Two platinum wires sense free iodine in a titration cell. This part holds them in the liquid, closes the cell's neck and carries the electrode's head. Heights are from the mouth of the neck, up positive.

- Neck: a 14/20 ground socket, taper 1 in 10. The cell's inner floor is at -118 mm.
- Liquid: at least 27.5 mm deep. A stir bar 7 mm thick turns on the floor.
- Wires: bought sealed in a bead of borosilicate 3.3, 4.38 mm across and 5 mm long. They stand 6 mm out below it, and their tails run up to lead sockets.
- Head: foot at +10 mm, bore 8.3 mm there and slightly narrower above. The lower lead socket, 4 mm across, is centred at +21 mm.
- The joint must keep damp air out and part by hand.
- Methanol, iodine and sulphur dioxide; no leak past the wires.
- Two per instrument: 2,000 a year.

The bead decides the material. Glass of the same kind can be fused to it without cracking, and a fused seal has no glue for the reagent to attack. The stem is therefore borosilicate 3.3, worked on a glass lathe, with its cone ground afterwards.

The lower tube is 7 mm across with a 4.4 mm bore, only 0.02 mm over the 4.38 mm bead. Glass tube varies by more than that, so the last 5 mm of the bore is first opened hot to 4.6 mm, then shrunk on to the bead as the two are fused. The tube ends at -98 mm. The wires then reach -104 mm, 14 mm above the floor: well under the smallest charge's surface at 27.5 mm, and 7 mm above the stir bar.

The 14/20 cone is hollow, with a wall of about 1.8 mm. A solid cone between thin tubes would cool unevenly and hold stress. Dry, the ground faces could let damp air in and seize, so the cone goes into the neck with a thin film of joint grease on its upper half.

Above the cone the tube is 8 mm across, to fit the head's 8.3 mm bore with room for glue. It stops at +17 mm. That gives the head 7 mm of overlap and leaves 2 mm below the lower lead socket. The 5 mm bore there passes both wire tails.

The model, in build123d:

```python
"""Electrode stem."""

from build123d import *

CUT = Mode.SUBTRACT
NS14 = (14.5, 20)
HEAD_Z = 10
STEM_FOOT = -98


def spun(skin):
    """A round body from the (r, z) corners of its skin, bottom to top; a third number rounds a corner."""
    corners = [(0, skin[0][1])] * bool(skin[0][0]) + [c[:2] for c in skin] + [(0, skin[-1][1])] * bool(skin[-1][0])
    with BuildPart() as body:
        with BuildSketch(Plane.XZ) as section:
            Polygon(*corners, align=None)
            for r, z, radius in (c for c in skin if len(c) == 3):
                fillet(section.vertices().sort_by_distance((r, z, 0))[0], radius)
        revolve(axis=Axis.Z)
    return body.part


def hollow(outer, *rooms):
    with BuildPart() as body:
        add(spun(outer))
        for room in rooms:
            add(spun(room), mode=CUT)
    return body.part


def taper(joint, stock=0):
    """The ground face of a joint whose wide end is at Z = 0, from its narrow end up."""
    d, length = joint
    return [(d / 2 - length / 20 + stock, -length), (d / 2 + stock, 0)]


def stem_skins(stock=0):
    return ([(3.5, STEM_FOOT), (3.5, -24, 1), *taper(NS14, stock), (4, 3.5, 1), (4, HEAD_Z + 7)],
            [(2.2, STEM_FOOT - 1), (2.2, -23), (4.5, -19, 2), (5.4, -1, 2), (2.5, 2.5), (2.5, HEAD_Z + 8)])


result = hollow(*stem_skins())
```
